Each finger of a robotic hand turns on a base of its own, which can be unscrewed with the finger. Measure from the knuckle's axis, x to the back of the hand, z up.

Three parallel pivots are needed: the knuckle at (0, 0), a link at (3.5, 3) and a crank at (7, -4.9). The parts that turn on them are up to 10.8 mm wide. The pivots are shoulder rivets with a 3 mm journal and a 2 mm tail; setting them must not pinch the moving parts. The finger bends 85 degrees toward -x. From 6.9 mm above the knuckle it is 15 mm wide, and the crank's short arm swings down to z = -13.8.

The frame offers a top face at z = -16.7 and a rear face at x = 6. In the rear face, at z = -19.7, are two M2 threads 10 mm apart with a 2 mm dowel between them. A drive rod runs behind, so stay within x = 11. Fingers stand at 19 mm pitch.

Worst case: 78 N toward +x, 71 mm above the knuckle. We build 4,000 a year.

The 78 N load decides the alloy. At the screw line it bends the foot by 78.5 N x 90.7 mm = 7.1 N·m. The foot is 4 mm thick and 15 mm wide, less two 2.2 mm holes and the dowel hole, which leaves 22.9 mm³: 311 MPa. That is more than 6061-T6 yields at, so the base is milled from 7075-T6.

It stands on the frame's top face and hooks over its rear face, where the dowel places it and two screws hold it. Under the worst load the foot levers on its lower edge, 3 mm below the screws: 78.5 N x 93.7 mm / 3 mm = 2.45 kN, or 1.23 kN on each. On an M2 thread's 2.07 mm² that is 592 MPa. Class 8.8 is proof only to 580 MPa, so the screws must be class 12.9, which is proof to 970 MPa.

Above is a fork, 15 mm wide outside and 11 mm inside. The 2 mm cheeks leave 0.2 mm of side play in all. The near cheek is bored 3 mm for the rivet's journal and the far one 2 mm for its tail. The journal's shoulder stops on the far cheek, so riveting clamps that cheek alone and cannot close the fork. A 30 degree lead-in at the mouth helps the finger in.

The part in FreeCAD (millimetres):

```python
"""Finger base."""

import math
import FreeCAD as App
import Part
from FreeCAD import Vector

CLEAR = {1.6: 1.8, 2: 2.2, 2.2: 2.4, 2.5: 2.7, 3: 3.2}  # free holes for screws
PIN_D, PIVOT_D = 2, 3  # dowels and the rivets' tails, and the journal of a finger's rivets
PIN_PLAY = 0.03
PIVOT_SINK = 0.2
KNUCKLE_X = -3
FINGER_W = 15
FORK_W = 11
FORK_LEAD, FORK_BEVEL = 1, 30  # the lead-in at a fork's mouth: depth and angle
ANCHOR = Vector(3.5, 0, 3)
DRIVE_PIVOT = Vector(7, 0, -4.9)
BASE_PIVOTS = (Vector(0, 0, 0), ANCHOR, DRIVE_PIVOT)
CHEEK_R, CHEEK_BACK_R, CHEEK_CHAMFER = 6.6, 5.8, 0.3
BASE_FLOOR, BASE_SEAT, BASE_FOOT, BASE_BACK = -14.6, -16.7, -22.7, 10
BASE_SCREW_Y, BASE_SCREW_Z = 5, -19.7  # two screws with a dowel between them
FRAME_BACK = 3  # this and KNUCKLE_X are measured from the hand's own zero; from the knuckle the frame's rear face is at 6

XZ = App.Rotation(Vector(1, 0, 0), 90)  # x along x, y along z, normal -y
YZ = App.Rotation(Vector(1, 1, 1), 120)  # x along y, y along z, normal +x


def slope(degrees):
    return math.tan(math.radians(degrees))


def outline(corners):
    """A closed wire through corners (u, v) or (u, v, radius)."""
    points = [Vector(c[0], c[1], 0) for c in corners]
    bends = []
    for k, corner in enumerate(corners):
        point = points[k]
        before = (point - points[k - 1]).normalize()
        after = (points[(k + 1) % len(points)] - point).normalize()
        angle = before.getAngle(after)
        radius = corner[2] if corner[2:] else 0
        leg = radius * math.tan(angle / 2)
        crown = point + (after - before).normalize() * (radius * (1 / math.cos(angle / 2) - 1))
        bends.append((point - before * leg, crown, point + after * leg))
    edges = []
    for (start, crown, end), following in zip(bends, bends[1:] + bends[:1]):
        if (end - start).Length > 1e-6:
            edges.append(Part.Arc(start, crown, end).toShape())
        if (following[0] - end).Length > 1e-6:
            edges.append(Part.LineSegment(end, following[0]).toShape())
    return Part.Wire(edges)


def symmetric(corners):
    return [*corners, *((-u, *rest) for u, *rest in corners[::-1])]


def prism(corners, plane, start, end):
    """The outline drawn out along the plane's normal."""
    solid = Part.Face(outline(corners)).extrude(Vector(0, 0, end - start))
    place = App.Placement(plane.multVec(Vector(0, 0, start)), plane)
    return solid.transformed(place.toMatrix())


def fork_gap(floor, radius, mouth):
    """The gap between two milled cheeks, as y and z, with the lead-in at its mouth."""
    half = FORK_W / 2
    return symmetric([(half, floor, radius), (half, mouth - FORK_LEAD), (half + 3 * FORK_LEAD * slope(FORK_BEVEL), mouth + 2 * FORK_LEAD)])


def rivet_holes(*places):
    """Through a fork: the near cheek takes a rivet's journal, the far one its tail."""
    r, half = PIVOT_D / 2, FINGER_W / 2
    along = Vector(0, 1, 0)
    holes = []
    for place in places:
        mouth = place - along * (half + PIVOT_SINK)
        journal = place - along * (half - PIVOT_SINK)
        holes += [
            Part.makeCone(r + 2 * PIVOT_SINK, r, 2 * PIVOT_SINK, mouth, along),
            Part.makeCylinder(r, half - PIVOT_SINK, journal, along),
            Part.makeCylinder(PIN_D / 2, FINGER_W, place, along),
        ]
    return holes


step = FRAME_BACK - KNUCKLE_X
base = prism([(-CHEEK_R, BASE_SEAT), (step, BASE_SEAT), (step, BASE_FOOT), (BASE_BACK, BASE_FOOT), (BASE_BACK, -3, 2.5), (CHEEK_R, -1.6, 2.4),
              (CHEEK_R, CHEEK_R, CHEEK_BACK_R), (-CHEEK_R, CHEEK_R, CHEEK_R - 0.1)], XZ, -FINGER_W / 2, FINGER_W / 2)
rims = [e for e in base.Edges
        if abs(abs(e.CenterOfMass.y) - FINGER_W / 2) < 1e-4 and e.CenterOfMass.z > BASE_FLOOR]
base = base.makeChamfer(CHEEK_CHAMFER, rims)
base = base.cut(prism(fork_gap(BASE_FLOOR, 1.5, CHEEK_R), YZ, -2 * CHEEK_R, 2 * BASE_BACK))
base = base.cut(rivet_holes(*BASE_PIVOTS))
base = base.cut([
    Part.makeCylinder(radius, BASE_BACK - step, Vector(step, y, BASE_SCREW_Z), Vector(1, 0, 0))
    for y, radius in ((-BASE_SCREW_Y, CLEAR[2] / 2), (BASE_SCREW_Y, CLEAR[2] / 2), (0, (PIN_D + PIN_PLAY) / 2))
])

result = base.removeSplitter()
Part.show(result)
```
